The last spur gear of a small reduction box turns the main shaft of a floor robot at 370 rpm, with up to 28 mN m when the drive stalls. It is driven by an acetal pinion of 12 teeth, module 0.5 and 20° pressure angle, 11 mm away, and the stage must reduce by 2.67. The gear is pressed onto a knurled seat of Ø2.5 mm and stops against a Ø3.5 mm shoulder, which is the datum. The pinion's teeth run from 0 to 3.4 mm above it. From 3.4 mm upward a larger wheel on the pinion's axis turns over this gear. The box is greased and closed, and the yearly need is 100,000.

Centre distance and ratio give 32 teeth. The face is 3 mm wide, which uses most of the pinion's teeth and leaves 0.4 mm below the wheel that turns above.

At stall the tooth force is 28 / 8 = 3.5 N. Over a 3 mm face at module 0.5 that is about 6 MPa at the root, well within nylon's strength. I choose PA6 because its partner is acetal, and the unlike pair wears less than acetal on acetal.

It is injection moulded, with a bore of 2.45 mm for the press fit. A ring-shaped recess from Ø6 to Ø12 mm thins the web to 1.7 mm. This evens out the wall, so that the gear shrinks round, and the gate goes down in it, where its stub can't touch the wheel above. The hub keeps its full height of 3 mm on the knurls.

The model, in CadQuery:

```python
"""Output gear."""

import math
import cadquery as cq

PRESS_FIT = 0.05
MODULE = 0.5
WHEEL_TEETH = 32
BACKLASH = 0.12
PINION_FACE = 3.4
GEAR_RISE = PINION_FACE - 0.4
OUTPUT_WEB = 1.7
GEAR_SEAT_D = 2.5


def polar(r, angle, centre=(0, 0)):
    return centre[0] + r * math.cos(math.radians(angle)), centre[1] + r * math.sin(math.radians(angle))


def gear_plan(teeth):
    """Involute teeth of 20 degrees; one points along +x."""
    pitch = MODULE * teeth / 2
    base, tip, root = pitch * math.cos(math.radians(20)), pitch + MODULE, pitch - 1.25 * MODULE
    middle = (base + tip) / 2
    involute = lambda r: math.tan(math.acos(base / r)) - math.acos(base / r)
    half = lambda r: math.degrees((math.pi * MODULE - BACKLASH) / (4 * pitch) + involute(pitch) - involute(r))
    plan = cq.Workplane("XY").moveTo(*polar(root, -half(base)))
    for k in range(teeth):
        a = 360 * k / teeth
        plan = (
            plan.lineTo(*polar(base, a - half(base)))
            .threePointArc(polar(middle, a - half(middle)), polar(tip, a - half(tip)))
            .lineTo(*polar(tip, a + half(tip)))
            .threePointArc(polar(middle, a + half(middle)), polar(base, a + half(base)))
            .lineTo(*polar(root, a + half(base)))
        )
        if k < teeth - 1:
            plan = plan.lineTo(*polar(root, a + 360 / teeth - half(base)))
    return plan.close()


gear = (
    gear_plan(WHEEL_TEETH)
    .extrude(GEAR_RISE)
    .faces(">Z").workplane()
    .circle(12 / 2)
    .circle((GEAR_SEAT_D + 3.5) / 2)
    .cutBlind(OUTPUT_WEB - GEAR_RISE)
    .faces("<Z").workplane()
    .hole(GEAR_SEAT_D - PRESS_FIT)
    .faces("<Z").edges(cq.selectors.NearestToPointSelector((0, 0, 0)))
    .chamfer(0.2)
)

result = gear
```
